An instrument's lid contains a screw drive that presses a seal down with 110 N. We need the lid's roof and frame. Positions are from the hinge axis at mid-width, lid shut.

- **Motor:** 42.2 mm square, 20 mm long, 110.5 mm forward, shaft down. Mounting face 18 mm up, with a 22 mm pilot and threads on a 31 mm square.
- **Pressure plate:** driven by the motor; it must stop when its top is 15 mm up.
- **Hooks:** flat backs 174 mm forward, 53.5 mm right and 49.5 mm left. They pull down 69 N together, 65 mm ahead of the motor's axis.
- **Hinge arms:** 56.5 to 75.5 mm either side, with seats 12.5 mm up, 14.5 to 41.5 mm forward. They take the other 41 N.
- **Fixed hinge housing:** 112 mm wide; top front corner 28.5 mm forward, 24 mm up.
- A sheet panel closes front and underside.
- Width at most 190 mm. A small motor lifts the lid, so weight counts.
- 1,000 a year.

The seal's push enters at the motor and leaves through hooks and hinge arms, so their seats should be one piece. I milled it from 6061-T6 plate, which gives light walls and solid seats without a casting die.

**Walls.** The roof is 3 mm thick and the side walls are 3.5 mm thick and 37 mm high. The bending moment is 69 N x 65 mm = 4.5 N m. The side walls alone, with 1,600 mm³, carry it at 2.8 MPa.

**Motor.** It sits 7.5 mm deep in the roof, which keeps the lid low. The block under it ends 15 mm above the axis and stops the pressure plate.

**Seats.** Bosses behind the hooks run almost the full depth of the lid, so both screws of each hook find metal. Pads meet the hinge arms at one level. A cross rib 10 mm wide joins the sides.

**Cutout.** It is 115 mm wide, 1.5 mm clear of the housing on each side. Its roof edge swings at 40.4 mm radius, past a housing corner at 37.3 mm.

Inside corners are round, to suit the cutters.

The part in CadQuery (millimetres):

```python
"""Lid shell, shut. Front at -x, left at +y; the hinge axis runs along y at x = 104.5, z = 130."""

from math import hypot
import cadquery as cq

RIGHT, LEFT = -1, 1
SIDES = (RIGHT, LEFT)
SHEET = 2.5
EDGE = 0.8
INNER_R = 3.5
PITCH = {3: 0.5, 4: 0.7, 5: 0.8, 6: 1}
CLEAR = {3: 3.4, 4: 4.5}
REAR = 117.5
HALF_W = 86
BLOCK_X = -6
HINGE_Z = 130
KNUCKLE_R = 12
KNUCKLE_Y = 66
HOUSING_Y = 56
HALL = (4, 12)
HOOK_X = -71
HOOK_Y = (-53.5, 49.5)
HOOK_T = 3
LID_FRONT, LID_Z, LID_TOP, CEILING, CHEEK_Y = -79, 118.5, 155.5, 152.5, 82.5
LID_INSIDE = LID_Z + SHEET
CUTOUT_X = 71
PRESS_Z = 133
PRESS_T = 3
ADVANCE, STROKE = 2, 9  # down onto a low plate; up until the seal clears a 21 mm tube by 1.2
GUIDE_Z = (PRESS_Z - ADVANCE, PRESS_Z + PRESS_T + STROKE)
GUIDE_Y = 72
SEAT_Z = GUIDE_Z[1]
SEAL_MOTOR_Z = 148
SEAL_MOTOR_PITCH = 31
BOSS_Z = 142.5
HOME_AT = (29.5, -14)
UP = (0, 0, 1)
DOWN = (0, 0, -1)
AFT = (1, 0, 0)


class Bore:
    def __init__(self, at, way, d, depth, tap=False):
        self.at, self.way, self.d, self.depth, self.tap = at, way, d, depth, tap


def tapped(at, way, size, depth):
    return Bore(at, way, size, depth, tap=True)


LID_SCREWS = [(x, s * 70) for x in (-64, 53) for s in SIDES] + [(53, 0)]
KNUCKLE_SCREW, LID_REAR_SCREW_X, HOOK_SCREW_Z = (72, 68), 85, (130, 145)
COVER_SCREWS, END_SCREWS = [(35, s * 22) for s in SIDES], [(-32, s * 18) for s in SIDES]
SEAL_MOTOR_SCREWS = [(j * SEAL_MOTOR_PITCH / 2, k * SEAL_MOTOR_PITCH / 2) for j in SIDES for k in SIDES]
LEAD_D = 6
HARNESS_NOTCH_Z = HINGE_Z + 4
SEAL_LEAD_X = 24
SHELL_HOLES = ([tapped((*p, LID_INSIDE), UP, 3, 7) for p in LID_SCREWS]
               + [tapped((x, s * y, BOSS_Z), UP, d, depth) for x, y, d, depth in ((*KNUCKLE_SCREW, 4, 9.6), (LID_REAR_SCREW_X, KNUCKLE_Y, 3, 7.5)) for s in SIDES]
               + [tapped((BLOCK_X, s * GUIDE_Y, GUIDE_Z[1]), UP, 4, 7.5) for s in SIDES])
SHELL_TOP_HOLES = ([Bore((BLOCK_X + u, v, SEAL_MOTOR_Z), DOWN, CLEAR[3], 5) for u, v in SEAL_MOTOR_SCREWS]
                   + [Bore((*p, LID_TOP), DOWN, CLEAR[3], 4) for p in COVER_SCREWS] + [tapped((*p, LID_TOP), DOWN, 3, 7.5) for p in END_SCREWS]
                   + [Bore((SEAL_LEAD_X, 0, LID_TOP), DOWN, LEAD_D, 5), Bore((BLOCK_X + HOME_AT[0], HOME_AT[1], LID_TOP), DOWN, HALL[0] + 0.1, 5)])
SHELL_HOOK_HOLES = [tapped((HOOK_X + HOOK_T / 2, y, z), AFT, 3, 6.5) for y in HOOK_Y for z in HOOK_SCREW_Z]


def both(half, middle=0):
    return middle - half, middle + half


def round_off(body, r, *corners):
    """Round the upright edges that stand on the given corners of the plan."""
    def on_corner(edge):
        c = edge.Center()
        return any(hypot(c.x - x, c.y - y) < 0.01 for x, y in corners)

    return body.edges("|Z").filter(on_corner).fillet(r)


def slab(x, y, z, r=0):
    """A box between limits, with rounded upright corners."""
    limits = (x, y, z)
    body = cq.Workplane("XY").box(*[abs(b - a) for a, b in limits])
    if r:
        body = body.edges("|Z").fillet(r)
    return body.translate(tuple((a + b) / 2 for a, b in limits))


def rod(d, length, at=(0, 0, 0), way=UP):
    return cq.Workplane(cq.Plane(origin=at, normal=way)).circle(d / 2).extrude(length)


def drill(body, holes):
    for h in holes:
        body = body.cut(rod(h.d, h.depth, h.at, h.way))
        if h.tap:
            body = body.cut(rod(h.d - PITCH[h.d], h.depth + 1.6 * PITCH[h.d], h.at, h.way))
    return body


shell = (
    slab((LID_FRONT, REAR), both(HALF_W), (LID_Z, LID_TOP))
    .edges("<X and <Z").fillet(2 * SHEET)
    .edges(">X and <Z").fillet(KNUCKLE_R)
    .cut(slab((CUTOUT_X, REAR + 10), both(HOUSING_Y + 1.5), (LID_Z, LID_TOP), 6.5))
    .faces(">Z").edges().chamfer(EDGE)
    .cut(slab((LID_FRONT, REAR), both(CHEEK_Y), (LID_Z, CEILING)))
)

# cross rib and hook bosses
z = (LID_INSIDE, CEILING)
ribs = slab((48, 58), both(HALF_W - 1), z)
for s in SIDES:
    ribs = ribs.union(slab((LID_FRONT + 3, 91), (s * CHEEK_Y, s * (HALF_W - 1)), z))
    ribs = ribs.union(slab((HOOK_X + HOOK_T / 2, -58), (s * 43, s * (HALF_W - 1)), z))
ribs = round_off(ribs, 6.2, *[(x, s * CHEEK_Y) for x in (HOOK_X + HOOK_T / 2, -58, 48, 58) for s in SIDES])
shell = shell.union(ribs)
shell = shell.cut(slab((45, 61), (49, 63), (LID_INSIDE, HARNESS_NOTCH_Z)))  # the harness passes here

# knuckle pads
z = (BOSS_Z, CEILING)
pads = slab((50, 58), both(HALF_W - 1), z)
for s in SIDES:
    pads = pads.union(slab((58, 90), (s * 59, s * (HALF_W - 1)), z))
    pads = pads.union(slab((90, 105), (s * CHEEK_Y, s * (HALF_W - 1)), z))
pads = round_off(pads, 6.2, *[c for s in SIDES for c in ((58, s * 59), (90, s * CHEEK_Y))])
shell = shell.union(pads)

shell = shell.union(slab((-37, BLOCK_X + 25), both(25), (SEAT_Z, CEILING), 3))

# pads of the guide screws
z = (GUIDE_Z[1], CEILING)
for s in SIDES:
    pad = slab(both(6, BLOCK_X), (s * (GUIDE_Y - 6), s * (HALF_W - 1)), z, 2)
    pad = pad.union(slab(both(20, BLOCK_X), (s * CHEEK_Y, s * (HALF_W - 1)), z))
    shell = shell.union(round_off(pad, 6.2, *[(x, s * CHEEK_Y) for x in both(6, BLOCK_X)]))

shell = shell.cut(slab(both(21.5, BLOCK_X), both(21.5), (SEAL_MOTOR_Z, LID_TOP), INNER_R))
shell = shell.cut(rod(22.2, 3, (BLOCK_X, 0, SEAT_Z)))
result = drill(shell, SHELL_HOLES + SHELL_TOP_HOLES + SHELL_HOOK_HOLES)
```
